- Lowest digit ring of a pipette's volume counter. Once a turn, midway between 9 and 0, it moves a carry pinion a quarter turn; otherwise it holds the pinion still.
- Heights, in mm, count from the bracket it turns on.
- Pivot on the bracket: Ø2, 1.7 high.
- Shaft above it, which drives the ring: knurled end Ø1.7, from 1.9 to 4.8.
- Carry pinion: PA6, 8 teeth, module 0.5, shift +0.3, axis 7.0 away. Every other tooth reaches down to 2.5, the rest to 3.7.
- Window opening: 4.4 wide, 3 high, centred at 1.75, 106° round from the pinion.
- Room: radius 5.6; the next ring's hub rests at 4.75.
- Torque: at most 4.5 N mm. About 105 turns over the full range.
- Enclosed, 4 to 40 °C.
- 20,000 a year.

Ten digits, a carry and a lock have to fit into 4.75 mm of height, so each takes its own level on one moulded ring.

- Two teeth, 18° apart, move the eight-tooth pinion by two teeth, a quarter turn.
- Below their upper part runs a Ø10.6 rim. Two long pinion teeth lie on it between carries and cannot turn. A gap in the rim between the carry teeth lets a long tooth through.
- The carry teeth are cut to the rim's circle. If they stood out further, they could strike the locked pinion.
- The Ø1.68 bore is 2.85 mm long and presses on the knurled shaft. Below it, a Ø2.1 bore runs on the pivot.
- Only the hub touches the bracket; the band stays 0.15 mm clear.
- A groove from below leaves about 2 mm of outer wall. Without it, over 4 mm of solid plastic would sink under the digits.

Ten shallow notches mark the digit places; the digits are still to be printed. They must stay on the band, between 0.25 and 2.25 mm: the window also shows the rim, up to 3.25 mm, but there the pinion's long teeth would rub them off. Black POM suits the PA6 pinion.

The model, in build123d:

```python
"""Units ring.

The model's heights count from 1.25 mm (HUB_Z) below the bracket; RING_Z, BRACKET_Z and SHAFT_Z are heights in the whole pipette.
"""

from math import acos, cos, degrees, radians, sin, tan
from build123d import *

DRAFT = 0.6
PLAY = 0.1  # of the bore on the pivot
MODULE = 0.4
RING_MODULE = 0.5
RING_TEETH = 20
SHIFT = 0.3
BACKLASH = {MODULE: 0.06, RING_MODULE: 0.14}
RING_Z, RING_PITCH, RING_R, HUB_Z, BAND_Z, LOCK_Z, CARRY_Z = 146.3, 6, 5.3, 1.25, 1.4, 3.5, 4.7
BRACKET_Z = RING_Z + HUB_Z
PIVOT_H = 1.7
SHAFT_D = 2
KNURL_D = 1.7
SHAFT_Z = BRACKET_Z + PIVOT_H + 0.2
CARRY_ANGLE = 164


def polar(radius, angle):
    return Vector(radius * cos(radians(angle)), radius * sin(radians(angle)))


RING_TURN = CARRY_ANGLE + 18  # at 0, just past the carry


def section(*points):
    """Half section of a round piece, from (radius, height) points."""
    return Face(Wire.make_polygon([(r, 0, z) for r, z in points]))


def gear(z, module, teeth, shift, addendum=1):
    """Involute outline at a height, with a tooth on +x."""
    pitch = module * teeth / 2
    base, tip, root = pitch * cos(radians(20)), pitch + module * (addendum + shift), pitch + module * (shift - 1.25)
    involute = lambda r: degrees(tan(acos(base / r)) - acos(base / r))
    half = lambda r: 90 / teeth + degrees((module * shift * tan(radians(20)) - BACKLASH[module] / 4) / pitch) + involute(pitch) - involute(max(r, base))
    flank = [max(base, root), (max(base, root) + tip) / 2, tip]
    edges = []
    for at in (k * 360 / teeth for k in range(teeth)):
        for side in (-1, 1):
            edges.append(Edge.make_three_point_arc(*(polar(r, at + side * half(r)) for r in flank)))
            if root < base:
                edges.append(Edge.make_line(polar(root, at + side * half(base)), polar(base, at + side * half(base))))
        edges.append(Edge.make_line(polar(tip, at - half(tip)), polar(tip, at + half(tip))))
        edges.append(Edge.make_line(polar(root, at + half(root)), polar(root, at + 360 / teeth - half(root))))
    return Face(Wire(edges)).moved(Pos(0, 0, z))


def peg(at, z0, z1, d, taper=DRAFT):
    """A drafted pin or core pin of diameter d at z0, narrowing toward z1."""
    return Pos(*tuple(at)[:2]) * Solid.revolve(section((0, z0), (d / 2, z0), (d / 2 - abs(z1 - z0) * tan(radians(taper)), z1), (0, z1)), 360, Axis.Z)


units = True

teeth = gear(0, RING_MODULE, RING_TEETH, -SHIFT).rotate(Axis.Z, 180 / RING_TEETH)
root, top = RING_MODULE * (RING_TEETH / 2 - SHIFT - 1.25), RING_PITCH - 0.1
with BuildPart() as ring:
    # two carry teeth, and the locking rim with its notch between them; tips and rim lie on one circle
    with BuildSketch(Plane.XY.offset(LOCK_Z)):
        add(teeth)
        Polygon((0, 0), polar(8, -17), polar(8, 17), align=None, mode=Mode.INTERSECT)
        Circle(RING_R, mode=Mode.INTERSECT)
    extrude(amount=top - LOCK_Z)
    with BuildSketch(Plane.XY.offset(LOCK_Z)):
        Circle(RING_R)
        Polygon((0, 0), polar(8, -9), polar(8, 9), align=None, mode=Mode.SUBTRACT)
    extrude(amount=CARRY_Z - LOCK_Z)
    add([peg((0, 0), LOCK_Z, top, 2 * root + 0.04, 0), peg((0, 0), HUB_Z if units else 0, RING_PITCH, 3.7, 0)])
    with BuildSketch(Plane.XY.offset(BAND_Z)):  # the band, with a tick for each digit
        Circle(RING_R)
        with PolarLocations(RING_R + 0.35, 10, start_angle=270 - RING_TURN):
            Rectangle(1, 0.4, mode=Mode.SUBTRACT)
    extrude(amount=LOCK_Z - BAND_Z)
    if units:  # pressed on the shaft, it turns on the bracket's pivot
        Hole(KNURL_D / 2 - 0.01)
        add(peg((0, 0), 0, SHAFT_Z - RING_Z, SHAFT_D + PLAY, 0), mode=Mode.SUBTRACT)
    else:
        extrude(teeth.moved(Pos(0, 0, 0.1)), BAND_Z - 0.1)
        Hole((SHAFT_D + PLAY) / 2)
    revolve(section((1.95, -0.1), (3.3, -0.1), (3.2, 4.6), (2.05, 4.6)), mode=Mode.SUBTRACT)

result = ring.part
```
